A welding torch has to lean about a horizontal axis, and the pivot itself has to be set at any height along an arm. Design that pivot; one per crawler, 150 a year.

The arm is 8 mm thick with an upright slot 8 mm wide; an M6 screw with a 3 mm washer comes through from its far side. The torch's block starts 12 mm from the arm's near face. It is 14 mm thick, with a 14 mm bore and a slit, and an M5 pinch screw crosses at mid-thickness, 8.8 mm from the axis. A 4 mm stop pin stands 3 mm out of the block towards the arm, 10.5 mm from the axis. With the torch upright the pin sits 30 degrees below horizontal, on the carriage side. It must stop at 10 and at 90 degrees below.

The torch, 20 N, hangs 44 mm from the arm. The same force at the nozzle twists the pivot by 2.5 N m. Spatter and warmth come from the arc.

Nearly every surface is round about one axis, so the boss is turned from 6061-T6. The tenon and the stop notch are then milled, and the part is anodised.

At the arm end, a tenon 7.9 mm wide, 16 long and 3 high sits in the slot. It lets the boss slide but not turn, and an M6 thread through it draws the 22 mm shoulder against the arm. The shoulder part is 12 mm long, to meet the block.

The spigot is 13.96 mm across and ends 2 mm inside the block's far face. A groove 4 mm wide, 12.2 mm at the root, lies under the pinch screw with 0.2 mm to spare. The block can turn with the screw slackened, but can't slip off.

The stop is an arc notch 4.4 mm wide in the rim, whose ends meet the pin at both limits. At the groove, 20 N × 25 mm is only about 3 MPa.

The model, in FreeCAD:

```python
"""Pivot boss. z runs from the arm's near face to the insulator, which is the torch's block; y is up. The pinch screw lies in the groove; the notch stops the work angle."""

import math
import FreeCAD as App
import Part
from FreeCAD import Vector

ARM_SLOT = 8
WORK_RANGE = (-20, 60)
BOSS_D = 22
BOSS_L = 12
SPIGOT = 14
TENON = 3
TENON_L = 16
BOSS_THREAD = (6, 13.5)
BOSS_GROOVE = (12.2, 4)
INSULATOR_T = 14
WORK_PIN = (4, 14)
WORK_PIN_R = 10.5
WORK_PIN_ANGLE = -30
PITCH = {3: 0.5, 4: 0.7, 5: 0.8, 6: 1, 8: 1.25}


def polar(radius, angle):
    a = math.radians(angle)
    return Vector(radius * math.cos(a), radius * math.sin(a), 0)


def outline(*curves):
    return Part.Face(Part.Wire([c.toShape() for c in curves]))


def turned(*corners):
    """Revolves (radius, z) corners about z."""
    points = [Vector(u, 0, v) for u, v in corners]
    face = Part.Face(Part.makePolygon(points + points[:1]))
    return face.revolve(Vector(0, 0, 0), Vector(0, 0, 1), 360)


def tenon(length, width):
    """A round-ended bar along y, below z = 0."""
    w, s = width / 2, (length - width) / 2
    face = outline(
        Part.LineSegment(Vector(w, -s, -TENON), Vector(w, s, -TENON)),
        Part.Arc(Vector(w, s, -TENON), Vector(0, s + w, -TENON), Vector(-w, s, -TENON)),
        Part.LineSegment(Vector(-w, s, -TENON), Vector(-w, -s, -TENON)),
        Part.Arc(Vector(-w, -s, -TENON), Vector(0, -s - w, -TENON), Vector(w, -s, -TENON)),
    )
    return face.extrude(Vector(0, 0, TENON))


def arc_slot(radius, start, stop, width, height):
    """A round-ended slot along an arc about z."""
    w, middle = width / 2, (start + stop) / 2
    inner, outer = radius - w, radius + w
    face = outline(
        Part.Arc(polar(outer, start), polar(outer, middle), polar(outer, stop)),
        Part.Arc(polar(outer, stop), polar(radius, stop) + polar(w, stop + 90), polar(inner, stop)),
        Part.Arc(polar(inner, stop), polar(inner, middle), polar(inner, start)),
        Part.Arc(polar(inner, start), polar(radius, start) + polar(w, start - 90), polar(outer, start)),
    )
    return face.extrude(Vector(0, 0, height))


def tapped(d, depth, point):
    """A blind thread, drilled three pitches deeper."""
    pitch = PITCH[d]
    thread = Part.makeCylinder(d / 2, depth, point)
    drill = Part.makeCylinder((d - pitch) / 2, depth + 3 * pitch, point)
    return thread.fuse(drill)


r, spigot, groove, end = BOSS_D / 2, SPIGOT / 2 - 0.02, BOSS_L + INSULATOR_T / 2, BOSS_L + INSULATOR_T - 2
root, half, play = BOSS_GROOVE[0] / 2, BOSS_GROOVE[1] / 2, 0.2
shift = math.degrees(play / WORK_PIN_R)

boss = turned((0, 0), (r, 0), (r, BOSS_L), (spigot, BOSS_L), (spigot, groove - half), (root, groove - half), (root, groove + half), (spigot, groove + half),
              (spigot, end - 0.5), (spigot - 0.5, end), (0, end))
boss = boss.fuse(tenon(TENON_L, ARM_SLOT - 0.1)).removeSplitter()
boss = boss.cut(arc_slot(WORK_PIN_R, WORK_PIN_ANGLE - WORK_RANGE[1] + shift, WORK_PIN_ANGLE - WORK_RANGE[0] - shift, WORK_PIN[0] + 2 * play, BOSS_L))
boss = boss.cut(tapped(*BOSS_THREAD, Vector(0, 0, -TENON)))

result = boss.removeSplitter()
Part.show(result)
```
